The hammer bank is carried at each end by an arm that slides on two 12 mm shafts. Both ends use the same piece: 3,000 a year.

Datum: midway between the shafts at their centre height; y points to the bank, z up. The shafts are at y = ±38 and run in bushes of 16 mm outside diameter and 16 mm length. The bank's end face has M5 threads at y = 68 and 83, z = -4. At the other end a bar 30 mm high bolts against the face y = -84, with 5.5 mm holes at z = ±8.

On one side a connecting rod pushes along the shafts with ±530 N, 25 times a second. Its eye is 20 mm across and 12 mm high, centred at z = -5, on a 10 mm steel pin, 30 mm long, at y = 0. Half the force goes to each end of the arm.

Stay below y = 91, and within 22 mm along the shafts. Weight costs drive force.

Everything here moves, so I use aluminium 6061-T6: a sawn bar, 174 × 30 × 16 mm, milled and bored. The 16 mm thickness equals the bushes' length, so both 16 mm bores go straight through and are finished in one set-up, which keeps them parallel.

The rod's eye enters a window 30 mm long and 13 mm high, with 0.5 mm free above and below. The pin sits in a vertical 9.98 mm bore and is held in walls on both sides of the eye, so it is not a cantilever.

That window is the weakest section. The longer lever is the one to the bar, so the moment is at most 265 N × 84 mm = 22 N m. With 17 mm of height left and the bore taken out, the stress is 22,300 / 548 = 41 MPa, modest for a reversing load in this alloy.

Two 5.5 mm holes take the bank's screws, and two M5 threads, 11 mm deep, take the bar. The end at y = 90 stays 1 mm inside the limit.

CAD program (CadQuery, mm):

```python
"""Bank arm. The brief's datum, midway between the shafts, lies at y = -94, z = 25 here; the axes point the same way."""

import cadquery as cq

END_HOLE = 11
ARM_SCREWS = [(-11, 21), (-26, 21)]
ROD_T = 7
CRANK_Y = -94
RAIL_SPAN = 76
RAIL_Z = 25
RAIL_YS = (CRANK_Y - RAIL_SPAN / 2, CRANK_Y + RAIL_SPAN / 2)
BAR_H = 30
ARM_T = 16
SLEEVE_D = 16
WRIST_BORE = 9.98
ROD_BUSH_L = 12
ARM_FROM, ARM_TO, ROD_WINDOW = -178, -4, (30, ROD_BUSH_L + 1, 5.5)
TIE_SCREWS = [(0, RAIL_Z + z) for z in (-8, 8)]
STACK_Z = 14
COLLAR_T = 2.5
ROD_Z = STACK_Z + COLLAR_T + ROD_T / 2
PITCHES = {3: 0.5, 4: 0.7, 5: 0.8, 6: 1}


def tapped(body, plane, d, depth, points):
    """Blind threads from the plane, with the core hole two pitches deeper."""
    return (
        body.copyWorkplane(plane)
        .pushPoints(points)
        .hole(d, depth)
        .pushPoints(points)
        .hole(d - PITCHES[d], depth + 2 * PITCHES[d])
    )


side = cq.Workplane("YZ", origin=(ARM_T / 2, 0, 0))
top = cq.Workplane("XY", origin=(0, 0, RAIL_Z + BAR_H / 2))
end = cq.Workplane("XZ", origin=(0, ARM_FROM, 0))

w, h, r = ROD_WINDOW
window = cq.Sketch().push([(CRANK_Y, ROD_Z)]).rect(w, h).reset().vertices().fillet(r)

arm = (
    cq.Workplane("XY", origin=(0, (ARM_FROM + ARM_TO) / 2, RAIL_Z))
    .box(ARM_T, ARM_TO - ARM_FROM, BAR_H)
    .copyWorkplane(side)
    .pushPoints([(y, RAIL_Z) for y in RAIL_YS])
    .hole(SLEEVE_D)
    .pushPoints(ARM_SCREWS)
    .hole(5.5)
    .copyWorkplane(side)
    .placeSketch(window)
    .cutBlind(-ARM_T)
    .copyWorkplane(top)
    .pushPoints([(0, CRANK_Y)])
    .hole(WRIST_BORE)
)
arm = tapped(arm, end, 5, END_HOLE, TIE_SCREWS)

result = arm
```
